- Job: carries the mains inlet and the smoke hose's bulkhead at the back of a therapy cart. 100 a year.
- Datum: middle of the plate's lower edge, which stands on a 15 mm steel base plate and joins it for good.
- Mains inlet, C14 with switch: body 27 x 47 mm, upright, centred 45 mm up; two M3 screws 40 mm apart at that height.
- Hose bulkhead: M20 thread, centred 115 mm up, held by a nut behind.
- In front stands a half-round panel, 162 mm inside radius, with a window 64 mm wide from 16.5 to 151.5 mm up. The plate's outer face is 155 mm from the panel's centre. The plate must close the window from behind.
- Load: a 100 N knock on the hose fitting. Indoors.
- The plate must be earthed through the frame.

The plate is a flat bracket with two openings, so I laser cut it from 3 mm S235 and weld it to the base plate, which also earths it. Powder coat follows with the frame.

It is 80 mm wide and 170 mm high. That overlaps the window by 8 mm at each side and 18 mm at the top. The curved panel would allow about 94 mm.

The inlet's opening is 27.5 x 47.5 mm, a slip fit, with two tapped M3 holes beside it. The bulkhead gets a 20.5 mm hole.

The weakest section is at the lower edge of the inlet's opening, 21 mm up, where 52.5 mm of width remains. A 100 N knock at 115 mm gives 100 x 94 / (52.5 x 3²/6) = 119 MPa, half the steel's yield. The upper corners are rounded to 8 mm.

The model, in CadQuery:

```python
"""Inlet plate."""

import cadquery as cq

INLET_PLATE_SIZE = (80, 170, 3)
INLET_Y = 45
INLET_CUT = (27.5, 47.5)
ELBOW_Y = 115
INLET_SCREWS = [(s * 20, INLET_Y) for s in (-1, 1)]

width, height, thickness = INLET_PLATE_SIZE
result = (
    cq.Workplane("XY")
    .box(width, height, thickness, centered=(True, False, False))
    .edges("|Z and >Y")
    .fillet(8)
    # IEC 60320 C14 inlet with fuse and switch
    .cut(cq.Workplane("XY").center(0, INLET_Y).rect(*INLET_CUT).extrude(thickness))
    .cut(cq.Workplane("XY").center(0, ELBOW_Y).circle(10.25).extrude(thickness))
    .cut(cq.Workplane("XY").pushPoints(INLET_SCREWS).circle(1.5).extrude(thickness))
)
```
